An oil cooler core hangs from its cover by two of these, one at each oil port, so 40,000 are needed a year. Take the port's centre on the sealing face as datum. The cover has a 29 mm port with a ring seal round it, and M8 bolts at y = ±35.5 mm, each passing through a bush with a 13.94 mm spigot and an 18 mm shoulder. Behind lies the first tube, of 0.6 mm stainless 304: a 30 mm hole on the axis, a tongue of 23 mm radius, and a body 143 mm wide that starts 12.5 mm inward and is flat from 17.5 to 60 mm inward, but for 5 mm pits at y = ±62 mm. On the axis a tie pin, 6 mm with a 10 x 2 mm head, pulls rearward with 1.2 kN, or 1.8 kN at proof; its head must stay below the sealing face. Oil passes at 100 litres a minute. There is room for 62 mm outward and 80 mm to each side. For vibration, allow 275 N sideways on each flange, 50 mm behind the face. Both faces of a core must share a plane within 0.2 mm.

The port has to let oil through and hold a pin at its middle. I press both from one 4 mm blank of 304, the tube's own grade: a hub sunk 5 mm, carried by three 6 mm spokes. The pin's head then lies 2.8 mm below the finished face. The windows leave about 355 mm², or 4.7 m/s. At 1.8 kN the spokes see about 150 MPa, against a yield of 205.

For vibration, the plate reaches over the tube's body by 23 mm at the middle and about 16 mm near the sides, and is brazed to its flat part. A lip turned rearward along the curved edge, 12 mm high before grinding, stiffens it.

The pin's 6 mm hole and the bushes' 14 mm seats are reamed, because copper braze needs a close gap. Furnace heat moves the parts, so 0.2 mm is ground off the face after brazing to bring both flanges into one plane.

CAD program (FreeCAD, mm):

```python
"""Flange. The port is on the origin, with the ground sealing face at z = 0.2; x points outward, and lip and hub rise
rearward, toward the first tube."""

from math import cos, radians, sin, sqrt, tan
import FreeCAD as App
import Part
from FreeCAD import Vector

PLATE = 4
SKIM = 0.2  # ground off the face after brazing
FLANGE_W, FLANGE_R, FLANGE_CORNER_R = 132, 75, 4
VEE_X, VEE_ANGLE, VEE_R = -36, 6.5, 30
LIP_H, LIP_BEND_R = 12, 4
EAR_X, EAR_R, EAR_H, EAR_RUN = -1, 3, 6, 6
PORT_D, SPOKES, SPOKE_W, WINDOW_R = 29, 3, 6, 1.5
HUB_D, HUB_FLAT_D, HUB_DEPTH, SPOKE_ANGLE, SPOKE_BEND_R = 14.5, 12.5, 5, 37, 3
BOLT_PITCH, BUSH_SEAT_D = 71, 14
PIN_HOLE_D = 6

ORIGIN, Z_AXIS = Vector(0, 0, 0), Vector(0, 0, 1)


def upright_edges(shape):
    return [e for e in shape.Edges if abs(e.tangentAt(e.FirstParameter).z) > 0.99]


def round_form(top_d, height, angle, bend_r, sheet, skin):
    """What lies under a round pressed form: skin is 0 for its hollow side, the sheet's thickness for its raised side."""
    slope = radians(angle)
    half = slope / 2
    top = top_d / 2 + skin * tan(half)
    foot = top + height / tan(slope)
    edge = foot + bend_r + sheet
    top_z = skin + height

    # each bend starts and ends at the same distance from its corner
    top_r, foot_r = bend_r + skin, bend_r + sheet - skin
    top_t, foot_t = top_r * tan(half), foot_r * tan(half)
    top_start = Vector(top + top_t * cos(slope), 0, top_z - top_t * sin(slope))
    top_mid = Vector(top - top_t + top_r * sin(half), 0, top_z - top_r + top_r * cos(half))
    top_end = Vector(top - top_t, 0, top_z)
    foot_start = Vector(foot + foot_t, 0, skin)
    foot_mid = Vector(foot + foot_t - foot_r * sin(half), 0, skin + foot_r - foot_r * cos(half))
    foot_end = Vector(foot - foot_t * cos(slope), 0, skin + foot_t * sin(slope))

    section = Part.Wire([
        Part.makePolygon([
            top_end, Vector(0, 0, top_z), Vector(0, 0, -sheet),
            Vector(edge, 0, -sheet), Vector(edge, 0, skin), foot_start,
        ]),
        Part.Arc(foot_start, foot_mid, foot_end).toShape(),
        Part.LineSegment(foot_end, top_start).toShape(),
        Part.Arc(top_start, top_mid, top_end).toShape(),
    ])
    return Part.Face(section).revolve(ORIGIN, Z_AXIS, 360)


def flange_form(skin):
    """What lies behind the flange's front (skin 0) or its back (skin PLATE): the lip's radius and the sunken hub."""
    hub = round_form(HUB_FLAT_D, HUB_DEPTH, SPOKE_ANGLE, SPOKE_BEND_R, PLATE, skin)
    # the lip turns square to the sides, and ends in two ears
    r = FLANGE_R - skin
    ear_x = EAR_X - skin
    ear_y = sqrt(r**2 - (ear_x - VEE_X) ** 2)
    far_x, far_y = ear_x - 2 * FLANGE_R, FLANGE_R + LIP_H
    start, end = Vector(ear_x, -ear_y, skin), Vector(ear_x, ear_y, skin)
    outline = Part.Wire([
        Part.Arc(start, Vector(VEE_X + r, 0, skin), end).toShape(),
        Part.makePolygon([
            end, Vector(ear_x, far_y, skin), Vector(far_x, far_y, skin),
            Vector(far_x, -far_y, skin), Vector(ear_x, -far_y, skin), start,
        ]),
    ])
    form = Part.Face(outline).extrude(Vector(0, 0, 2 * LIP_H))
    form = form.makeFillet(
        EAR_R + skin,
        [e for e in upright_edges(form) if PLATE < abs(e.CenterOfMass.y) < FLANGE_R],
    )
    form = form.makeFillet(
        LIP_BEND_R + PLATE - skin,
        [e for e in form.Edges if abs(e.CenterOfMass.z - skin) < 0.001 and e.CenterOfMass.x > VEE_X],
    )
    return form.cut(hub)


def port_windows():
    windows = Part.makeCylinder(PORT_D / 2, LIP_H).cut(Part.makeCylinder(HUB_D / 2, LIP_H))
    for i in range(SPOKES):
        spoke = Part.makeBox(PORT_D, SPOKE_W, LIP_H, Vector(0, -SPOKE_W / 2, 0))
        spoke.rotate(ORIGIN, Z_AXIS, i * 360 / SPOKES)
        windows = windows.cut(spoke)
    windows = windows.makeFillet(WINDOW_R, upright_edges(windows))
    # the first spoke points inward
    return windows.rotated(ORIGIN, Z_AXIS, 180)


front, back, windows = flange_form(0), flange_form(PLATE), port_windows()
side, corner_x, end_x = FLANGE_W / 2, VEE_X + FLANGE_W / 2 * tan(radians(VEE_ANGLE)), VEE_X + FLANGE_R + PLATE

pin_hole = Part.makeCylinder(PIN_HOLE_D / 2, LIP_H)
bush_seats = [
    Part.makeCylinder(BUSH_SEAT_D / 2, LIP_H, Vector(0, y, 0))
    for y in (-BOLT_PITCH / 2, BOLT_PITCH / 2)
]
plan = Part.Face(Part.makePolygon([
    Vector(VEE_X, 0, SKIM),
    Vector(corner_x, -side, SKIM),
    Vector(end_x, -side, SKIM),
    Vector(end_x, side, SKIM),
    Vector(corner_x, side, SKIM),
    Vector(VEE_X, 0, SKIM),
])).extrude(Vector(0, 0, LIP_H - SKIM))
plan = plan.makeFillet(
    FLANGE_CORNER_R,
    [e for e in upright_edges(plan) if abs(e.CenterOfMass.x - corner_x) < 0.01],
)
plan = plan.makeFillet(
    VEE_R,
    [e for e in upright_edges(plan) if abs(e.CenterOfMass.x - VEE_X) < 0.01],
)
for hole in [windows, pin_hole] + bush_seats:
    plan = plan.cut(hole)

# the lip is lower at the ears
ear_cut = Part.Face(Part.makePolygon([
    Vector(-end_x, side, EAR_H),
    Vector(-end_x, side, LIP_H),
    Vector(-end_x, side - EAR_RUN, LIP_H),
    Vector(-end_x, side, EAR_H),
])).extrude(Vector(2 * end_x, 0, 0))

result = front.cut(back).common(plan)
result = result.cut(ear_cut).cut(ear_cut.mirror(ORIGIN, Vector(0, 1, 0)))
Part.show(result)
```
